The stern drive hangs from a welded steel bracket, and this part is what bolts the bracket to the boat. One per boat, ten a year.

Its centre is the datum. The boat offers a flat aluminium seat, 310 wide, with M10 threads at 118 either side, at heights −200, 0 and +200. The threads are 15 deep and closed behind. Two upright steel plates, 10 thick and 450 high, are welded to your part, with their inner faces 75 either side of the centre.

Thrust astern pulls the worst screws with about 4 kN each. The deck is 260 above the centre, and your part must stay below it. The bracket is dipped and splashed, and must come off with ordinary keys.

The pull enters at the screws and leaves through the upright plates, so this part bends between the two. From a screw at 118 to the plate's outer face at 85 is 33 mm, and 4 kN makes 132 Nm. Near a corner about 73 mm of width shares that: 73 × 12² / 6 = 1,750 mm³, or 75 MPa. Hence 12 mm of S355, which also welds to the bracket's steel plates. Bare, it would rust in the splash and make the aluminium seat corrode, so it is painted all over, back and holes too, once the bracket is welded.

It is a flat rectangle, 290 × 480, laser-cut with its outline and holes in one go. The height gives the 450 mm plates 15 mm beyond each end for the weld to turn round, and stays 20 below the deck. Six 11 mm holes match the seat's threads.

The screw heads sit 25 mm outside the upright plates, so a key reaches them past the weld. With 12 mm of plate, M10 × 25 screws enter the seat by 13 and don't bottom.

The model, in build123d:

```python
"""Stern foot."""

from build123d import *

LUG = 12
CLEAR = {3: 3.4, 4: 4.5, 5: 5.5, 6: 6.6, 8: 9, 10: 11, 12: 13.5}
STERN_FOOT = (290, 480)
STERN_SCREWS = (236, 200)


class Holes(BaseSketchObject):
    """Round holes of one size in a sketch."""

    def __init__(self, diameter, *places):
        super().__init__(Compound([Pos(*place) * Face(Wire.make_circle(diameter / 2)) for place in places]), mode=Mode.SUBTRACT)


STERN_BOLTS = [(side * STERN_SCREWS[0] / 2, row * STERN_SCREWS[1]) for side in (-1, 1) for row in (-1, 0, 1)]

with BuildPart() as foot:
    with BuildSketch():
        RectangleRounded(*STERN_FOOT, 10)
        Holes(CLEAR[10], *STERN_BOLTS)
    extrude(amount=LUG)

result = foot.part
```
